- Frame of a dog-leash clip; joins swivel, gate and collar ring (3 to 5 mm wire).
- Datum: swivel axis at the pin head's bearing face; +x away from gate, +z toward leash.
- Pin 4.9 mm; head 8.4 mm with flats 6 mm apart, 2.3 mm high, must not turn. Eye's underside at z = 7, with 1 mm play.
- Gate pivot at x -11.7, z -8.3; 2.05 mm rivet, 3 mm fork. Gate is 6.6 mm round; its heel is 3.4 above the pivot, the fork's floor 5 below. Shut gate runs down, 11.5° outward; it swings 46° inward.
- Along gate from pivot: strut 0.6 mm thick bears at 1.2, 2.3 inward; pocket 4.3 wide, 21.6 to 27.15; slot 2.7 wide to 30.3. Pocket floor 0.5 inward of gate's axis.
- Lock's 8.8 mm bore covers the nose to 24.4.
- Pull: 1 kN; no set at 1.5; break above 3.5.
- Outdoors, salt; whole clip under 30 g.
- 200,000 a year.

Strength at low mass points to aluminium 7075-T6, and the volume pays for a forging die. Bare 7075 pits in salt, so the frame is anodised after machining. The frame is an open C with 5° of draft. Its spine is 8 mm wide, with a 7 mm bead on the tension side and a 4.8 mm rim outside.

A 6 mm boss with a 5.1 mm hole leaves the 1 mm of play. Below it, a wall 3.1 mm from the axis stops the pin's flat. The opposite corner, where the load turns into the spine, gets a 1.5 mm radius.

The tongue is milled to 2.85 mm for the fork, with a 2.1 mm rivet hole and a 0.5 mm radius notch for the strut. At the other end a bulb 4 mm thick on a 2.4 mm neck enters the gate's pocket with 0.15 mm of play each side. Under load it catches there, and the gate helps the spine. The nose's inner side joins the basket on a 5 mm radius, so rings slide past.

CAD program (FreeCAD, mm):

```python
"""Body. The origin is on the swivel's axis, 56.5 mm below the brief's datum; the axes point the same way."""

import FreeCAD as App
import Part
from FreeCAD import Vector
from math import copysign, cos, pi, radians, sin, tan

DRAFT, STOCK, RIM_R = 5, 0.7, 1.3
YOKE = [((12.7, 49.5), 0), ((11.7, 54.3), 8), ((7.3, 62.5), 2), ((-3.5, 62.5), 15), ((-7, 62.1), 3), ((-13.2, 54.8), 12),
        ((-15.3, 45.4), 1.8), ((-8.4, 44), 1.8), ((-6.8, 51.7), 3), ((0, 56), 2), ((3.7, 56), 1), ((4.1, 51.5), 12), ((4.8, 48), 0)]
INNER_EDGE = [((4.3, 50.5), 0), ((8.8, 28.3), 120), ((7.5, 6.8), 4), ((-8, 10.9), 40)]  # runs on into the nose
OUTER_EDGE = [((12.2, 52), 0), ((16.8, 29.7), 135), ((15, -4), 11.8), ((-11, 4.1), 40), ((-22.2, 16.8), 9.5), ((-19.5, 28.8), 0)]
YOKE_T, CROWN_X, CROWN_R = 7, 8, 125  # the yoke's faces are crowned, so that it thins toward the tongue
BOSS_Z, BOSS_H, BOSS_D, BOSS_TAPER, BOSS_BLEND_R = 56.5, 6, 9.4, 4, 1.5
SEAT_X, SEAT_W, SEAT_L = -3.1, 7.5, 17  # the cut that seats the pin's head; its wall at SEAT_X keeps the head from turning
SEAT_R, SEAT_RELIEF_R = 1.5, 0.5  # a full radius where the load turns into the spine, and a round relief in the other corner
BEAD_W = [(0, 3), (0.45, 5.2), (0.95, 2.6)]
BEAD_T = [(0.64, YOKE_T), (0.88, 3), (0.97, 4.7)]
RIM_T = [(0, YOKE_T), (0.2, 4.8), (0.4, 4.8), (0.88, 3), (0.97, 4.7)]
BEAD_R = [(0, RIM_R), (0.45, 2.3), (0.88, 1.4), (0.97, 2.2)]  # the nose is half round, as a lead-in for the gate
PIN_HOLE = 5.1
HINGE = Vector(-11.7, 0, 48.2)
LEAN = 11.5
GATE = App.Placement(HINGE, App.Rotation(Vector(0, 1, 0), LEAN) * App.Rotation(Vector(1, 0, 0), 180))
GATE_D = 6.6
GATE_HEEL = -3.4
GATE_TIP = 30.3
RIVET_HOLE = 2.1
FORK_END = 5
TONGUE_T = 2.85
TONGUE_END = 2.8
LOBE_ANGLE, LOBE_R = 40, 1.5
HORN_X, HORN_END, HORN_R = 3.7, 1.2, 1
NECK_T, BULB_T, BULB_TIP, BULB_L, KEY_R = 2.4, 4, 22.3, 4.7, 1.5  # keylock nose
NOSE_FACE, NOSE_ROOT, NOSE_ROOT_R = 0.5, 30.2, 5  # the gate lands on this face, and a ring slides off it into the basket
TONGUE_RUN_OUT, NECK_RUN_OUT, CHEEK_DEPTH = 8, 6, 7.5  # milled cheeks run out into the forging on radii
BULB_END = BULB_TIP + BULB_L
NOTCH, NOTCH_R = (2.3, HORN_END), 0.5


def on_gate(x, z):
    point = GATE.multVec(Vector(x, 0, z))
    return point.x, point.z


def on_frame(corners):
    """Corners that are measured along the gate, as corners of the body's outline."""
    return [(on_gate(*point), radius) for point, radius in corners]


def rounded(corners, y=0):
    """A line through the corners, each rounded to its radius."""
    points = [Vector(x, y, z) for (x, z), _ in corners]
    edges, last = [], points[0]
    for before, corner, after, (_, radius) in zip(points, points[1:], points[2:], corners[1:]):
        back, onward = (before - corner).normalize(), (after - corner).normalize()
        half = back.getAngle(onward) / 2
        reach = radius / tan(half)
        start, end = corner + back * reach, corner + onward * reach
        edges.append(Part.LineSegment(last, start))
        if radius:
            middle = corner + (back + onward).normalize() * (radius / sin(half) - radius)
            edges.append(Part.Arc(start, middle, end))
        last = end
    edges.append(Part.LineSegment(last, points[-1]))
    return Part.Wire([edge.toShape() for edge in edges])


def drawn_in(corners, inset):
    """The corners of a closed, counterclockwise outline, drawn in by the inset."""
    points, moved = [Vector(*point) for point, _ in corners], []
    for before, corner, after, (_, radius) in zip(points[-1:] + points, points, points[1:] + points[:1], corners):
        ahead, onward = (corner - before).normalize(), (after - corner).normalize()
        turn = ahead.cross(onward).z
        point = corner + (onward - ahead) * (inset / turn)
        moved.append(((point.x, point.y), max(radius - copysign(inset, turn), 0)))
    return moved


def nearest(wire, point):
    """The point of a wire that is closest to the given one."""
    return wire.distToShape(Part.Vertex(point))[1][0][0]


def eased(sizes, share):
    """The size at this share of the way, on a smooth curve through the given ones."""
    steps = zip(sizes, sizes[1:])
    return sizes[0][1] + sum((b - a) * sin(pi / 2 * min(max((share - start) / (end - start), 0), 1)) ** 2 for (start, a), (end, b) in steps)


def bar_section(inner, outer, step, thicknesses, radii):
    """Forged section from the inner edge to the outer. Each has its own thickness and radius, and they blend at the step."""
    across, draft, arcs = outer - inner, radians(DRAFT), []
    for x, way, t, r in zip((0, across.Length), (1, -1), thicknesses, radii):
        centre_x = x + way * ((t / 2 - r + r * sin(draft)) * tan(draft) + r * cos(draft))
        arcs.append([(centre_x - way * r * cos(a), t / 2 - r + r * sin(a)) for a in (draft, (draft + pi / 2) / 2, pi / 2)])
    bead, rim = arcs[0][-1], arcs[1][-1]
    top = [*arcs[0], (step, bead[1]), (step, rim[1]), (step, rim[1]), *reversed(arcs[1])]
    bottom = [(x, -y) for x, y in reversed(top)]
    along = Vector(across).normalize()
    edges, start = [], inner
    for side, end in ((top, outer), (bottom, inner)):
        points = [inner + along * x + Vector(0, y, 0) for x, y in side]
        blend = Part.BezierCurve()
        blend.setPoles(points[2:7])
        edges += [
            Part.LineSegment(start, points[0]),
            Part.Arc(*points[:3]),
            blend,
            Part.Arc(*points[6:]),
            Part.LineSegment(points[-1], end),
        ]
        start = end
    return Part.Wire([edge.toShape() for edge in edges])


def forged_body(steps=60):
    nose = on_frame([((NOSE_FACE, NOSE_ROOT), NOSE_ROOT_R), ((NOSE_FACE, BULB_TIP - 3 * STOCK), 0)])
    inner, sections = rounded(INNER_EDGE + nose), []
    points = rounded(OUTER_EDGE).discretize(steps + 1)
    for n, point in enumerate(points[1:], 1):
        width, bead, rim, radius = (eased(sizes, n / steps) for sizes in (BEAD_W, BEAD_T, RIM_T, BEAD_R))
        sections.append(bar_section(nearest(inner, point), point, width, (bead, rim), (radius, RIM_R)))
    # the yoke's crowned face, with the boss for the swivel pin
    height = 5 * BOSS_H
    flare = height / 2 * tan(radians(BOSS_TAPER))
    boss = Part.makeCone(BOSS_D / 2 - flare, BOSS_D / 2 + flare, height, Vector(0, 0, BOSS_Z - height / 2))
    crown = Part.makeCylinder(CROWN_R, height, Vector(CROWN_X, CROWN_R - YOKE_T / 2, BOSS_Z - height / 2))
    half = Part.makeBox(2 * CROWN_R, BOSS_D, 2 * height, Vector(-CROWN_R, -BOSS_D, BOSS_Z - height))
    relief = crown.fuse(boss).common(half).removeSplitter()
    relief = relief.makeFillet(BOSS_BLEND_R, [edge for edge in relief.Edges if isinstance(edge.Curve, Part.BSplineCurve)])
    # yoke: the narrow end, with the tongue
    narrow = drawn_in(YOKE, YOKE_T * tan(radians(DRAFT)))
    outlines = [rounded(YOKE + YOKE[:1]), rounded(narrow + narrow[:1], -YOKE_T)]
    forging = Part.makeLoft(outlines, True, True).common(relief)
    flanks = [face for face in forging.Faces if max(v.Y for v in face.Vertexes) > -0.01]
    rims = [edge for face in flanks for edge in face.Edges if max(v.Y for v in edge.Vertexes) < -1]
    forging = forging.makeFillet(RIM_R, rims)
    forging = forging.fuse(forging.mirror(Vector(0, 0, 0), Vector(0, 1, 0)))
    # spine, basket and nose grow from its squared-off end
    root = nearest(inner, points[0])
    middle = (root + points[0]) * 0.5
    forging = forging.cut(Part.makeCylinder(YOKE_T, YOKE_T, middle, Vector(0, 1, 0).cross(points[0] - root)))
    end = min(forging.Faces, key=lambda face: face.CenterOfMass.distanceToPoint(middle))
    return forging.fuse(Part.makeLoft([end.OuterWire, *sections], True, False, False, 8))


def cross_pin(x, z, radius):
    """A round cutter that passes through the body from side to side."""
    return Part.makeCylinder(radius, 2 * BOSS_D, Vector(x, BOSS_D, z), Vector(0, -1, 0))


def gate_window():
    """What one stroke broaches out: the tongue's lobe, the strut's shoulder and the horn, and the seat for the pin's head."""
    root_x, spine_x = NOTCH[0] - NOTCH_R, SEAT_X + SEAT_W
    lobe_x = root_x - (TONGUE_END - HORN_END) * tan(radians(LOBE_ANGLE))
    tongue = on_frame([((-GATE_D / 2, TONGUE_END + GATE_D), 0), ((-GATE_D / 2, TONGUE_END), 0), ((lobe_x, TONGUE_END), LOBE_R),
                       ((root_x, HORN_END), NOTCH_R), ((HORN_X, HORN_END), HORN_R), ((HORN_X + HORN_END, 0), 0)])
    inset = SEAT_RELIEF_R * cos(radians(45))
    # the seat's corner is cut short inside the round relief
    seat = [((SEAT_X, HINGE.z), 0), ((SEAT_X, BOSS_Z - inset), 0), ((SEAT_X + inset, BOSS_Z), 0),
            ((spine_x, BOSS_Z), SEAT_R), ((spine_x, BOSS_Z - SEAT_L), 0)]
    relief = cross_pin(SEAT_X + inset, BOSS_Z - inset, SEAT_RELIEF_R)
    outline = rounded(tongue + seat + tongue[:1], -BOSS_D)
    return Part.Face(outline).extrude(Vector(0, 2 * BOSS_D, 0)).fuse(relief)


def slot(y, start, end, radius):
    """A slot along z, from centre to centre of its round ends, as deep as the cheeks."""
    x = -CHEEK_DEPTH
    edges = [
        Part.Arc(Vector(x, y - radius, start), Vector(x, y, start - radius), Vector(x, y + radius, start)),
        Part.LineSegment(Vector(x, y + radius, start), Vector(x, y + radius, end)),
        Part.Arc(Vector(x, y + radius, end), Vector(x, y, end + radius), Vector(x, y - radius, end)),
        Part.LineSegment(Vector(x, y - radius, end), Vector(x, y - radius, start)),
    ]
    return Part.Face(Part.Wire([edge.toShape() for edge in edges])).extrude(Vector(2 * CHEEK_DEPTH, 0, 0))


body = forged_body()

# holes for swivel pin and rivet, and the strut's notch
body = body.cut(Part.makeCylinder(PIN_HOLE / 2, 2 * BOSS_H, Vector(0, 0, BOSS_Z - BOSS_H / 2)))
for centre, radius in on_frame([((0, 0), RIVET_HOLE / 2), (NOTCH, NOTCH_R)]):
    body = body.cut(cross_pin(*centre, radius))

# end of the tongue, seat for the pin's head
body = body.cut(gate_window())

# cheeks of the tongue and of the nose's neck, which leave the bulb standing
slots = []
for t, start, end, run_out in ((TONGUE_T, GATE_HEEL, FORK_END, TONGUE_RUN_OUT), (NECK_T, BULB_TIP, GATE_TIP, NECK_RUN_OUT)):
    slots += [slot(y, start, end, run_out) for y in (t / 2 + run_out, -t / 2 - run_out)]
cheeks = Part.makeBox(2 * CHEEK_DEPTH, BULB_T, BULB_T, Vector(-CHEEK_DEPTH, -BULB_T / 2, BULB_TIP - BULB_T / 2))
bulb = slot(0, BULB_TIP + BULB_T / 2, BULB_END - BULB_T / 2, BULB_T / 2)
cheeks = cheeks.multiFuse(slots).cut(bulb)
keys = []
for edge in cheeks.Edges:
    centre = edge.CenterOfMass
    if abs(centre.x) < 1 and abs(centre.y) < NECK_T and BULB_END - 1 < centre.z < BULB_END:
        keys.append(edge)
cheeks = cheeks.makeFillet(KEY_R, keys)
cheeks.Placement = GATE * cheeks.Placement
body = body.cut(cheeks)

result = body
Part.show(result)
```
